A lifting frame bolts to the foot of a crane's mast. This part is the frame's half of that joint.

Datum: the frame's middle, level with the top of its members.
- Frame members, all 120 wide: two along x at y ±410, and two between them at x ±200. The part lies on top of them and ties them together.
- Mast flange: 500 square and 30 thick, centred at y -260, and bolted from above.
- Bolts: M20 at x ±70 and ±210, y -465 and -55.
- Dowels: 16 mm at (-140, -465) and (140, -55).
- An M8 earth terminal, clear of the flange.
- Load: frame and payload, 38 kN, pulling down at the datum.
- There is no access from below for nuts.
- 20 a year, for a dusty hall.

The load hangs 260 from the mast's axis, so the joint carries 38 x 0.26 = 10 kN m as well as the pull. The rear bolt row takes 38/2 + 10/0.41 = 43 kN, or 11 kN a bolt.

Nuts cannot be reached, so the plate itself is tapped. At 30 thick it gives M20 a thread of 1.5 diameters, of which the bolts use 1.25. Between the two cross members the inner bolts bend it by 11 kN x 70 mm; over a strip 200 wide that is about 26 MPa.

It is S355, laser-cut to 560 x 1,020, from y -580 to 440. That reaches both long members, takes the whole flange, and stands 20 outside the cross members for the welds. The rear edge stops 30 short of its member's edge, so a fillet weld fits there too.

Tapping and reaming follow the welding, so the bolts and dowels match the flange. The earth thread is at (0, 30), 40 behind the flange.

The model, in FreeCAD:

```python
"""Hub plate."""

import FreeCAD as App
import Part
from FreeCAD import Vector

SIDES = (-1, 1)


def grid(xs, ys):
    return [(x, y) for x in xs for y in ys]


def both(*sizes):
    return sorted(side * size for size in sizes for side in SIDES)


PLATE_R = 20
DOWEL_D = 16
FLANGE_BOLTS = grid(both(70, 210), both(205))
FLANGE_PINS = [(-140, -205), (140, 205)]
GRIP_OFFSET, HUB_W, HUB_FRONT, HUB_REAR, HUB_T, HUB_EARTH = 260, 560, -580, 440, 30, (0, 30)


def drill(piece, points, d, z):
    """Holes down from height z, through the piece."""
    return piece.cut([Part.makeCylinder(d / 2, z, Vector(x, y, 0)) for x, y in points])


def panel(x0, x1, y0, y1, thickness, radius=PLATE_R):
    box = Part.makeBox(x1 - x0, y1 - y0, thickness, Vector(x0, y0, 0))
    corners = [e for e in box.Edges if abs(e.CenterOfMass.z - thickness / 2) < 1e-6]
    return box.makeFillet(radius, corners)


HUB_BOLTS, HUB_PINS = ([(x, y - GRIP_OFFSET) for x, y in points] for points in (FLANGE_BOLTS, FLANGE_PINS))


def make_hub_plate():
    hub = panel(-HUB_W / 2, HUB_W / 2, HUB_FRONT, HUB_REAR, HUB_T)
    hub = drill(hub, HUB_BOLTS, 20, HUB_T)
    hub = drill(hub, HUB_PINS, DOWEL_D, HUB_T)
    hub = drill(hub, [HUB_EARTH], 8, HUB_T)
    return hub


result = make_hub_plate()
Part.show(result)
```
